Solder wire reaches the joint through a needle, held by a small block that the operator slides up and down and swings round. This part is the upright that the block rides on.

- It hangs from the flat underside of a 14 mm thick aluminium arm, which is the datum. An M4 x 20 screw comes down through the arm.
- The block has an 8.00 mm reamed bore and is 12 high. An M3 screw in its side locks it.
- The block's middle must be able to stand anywhere from 15 to 53 mm below the arm, with its whole bore supported.
- The needle's end can stand up to 80 mm out from the upright. It may meet the work with 10 N upward.
- The block must slide without sticking or noticeable shake, with flux fumes about.
- Yearly need: 300.

The block needs a smooth round guide, so the post is a plain pin, turned from 303 stainless and ground to 7.96 mm. That leaves 0.04 mm in the 8 mm bore, enough to slide and little enough not to shake.

At its lowest the block ends 53 + 6 = 59 mm below the arm. The post is 62 long, so the bore is still fully on it.

The top has an M4 thread 8 deep; the screw enters it by 6 mm. Ten newtons at 80 mm make 800 N mm at the arm. Around the threaded hole the section modulus is about 46 mm³, which gives 17 MPa. The end face bears on the arm in a ring from 4.5 mm, the arm's screw hole, to 6.96 mm, inside the chamfer: 22.1 mm² with a section modulus of 27.3 mm³. To keep it seated all round, the screw must pull with 800 x 22.1 / 27.3, about 650 N, which an M4 does easily.

Both ends have 0.5 mm chamfers, so the block goes on from below without catching.

The part in FreeCAD (millimetres):

```python
"""Needle post."""

import FreeCAD as App
import Part
from FreeCAD import Vector
from math import radians, tan

Z = Vector(0, 0, 1)
PITCH = {3: 0.5, 4: 0.7, 5: 0.8, 6: 1, 8: 1.25}  # ISO metric coarse

NEEDLE_POST_D = 8
NEEDLE_POST_L = 62
NEEDLE_POST_TAP_D = 4
NEEDLE_POST_TAP_DEPTH = 8


def tapped_hole(shape, d, at, way, depth):
    """A blind thread is drilled three pitches deeper than it is tapped."""
    r = (d - PITCH[d]) / 2
    drill_depth = depth + 3 * PITCH[d]
    shape = shape.cut(Part.makeCylinder(d / 2, depth, at, -way))
    shape = shape.cut(Part.makeCylinder(r, drill_depth, at, -way))
    return shape.cut(Part.makeCone(r, 0, r / tan(radians(59)), at - way * drill_depth, -way))


SLIP = 0.04  # comes off the post's diameter, so that the block's reamed bore slides and turns on it

post = Part.makeCylinder((NEEDLE_POST_D - SLIP) / 2, NEEDLE_POST_L, Vector(0, 0, 0), -Z)
post = post.makeChamfer(0.5, [e for e in post.Edges if isinstance(e.Curve, Part.Circle)])
post = tapped_hole(post, NEEDLE_POST_TAP_D, Vector(0, 0, 0), Z, NEEDLE_POST_TAP_DEPTH)

result = post
Part.show(result)
```
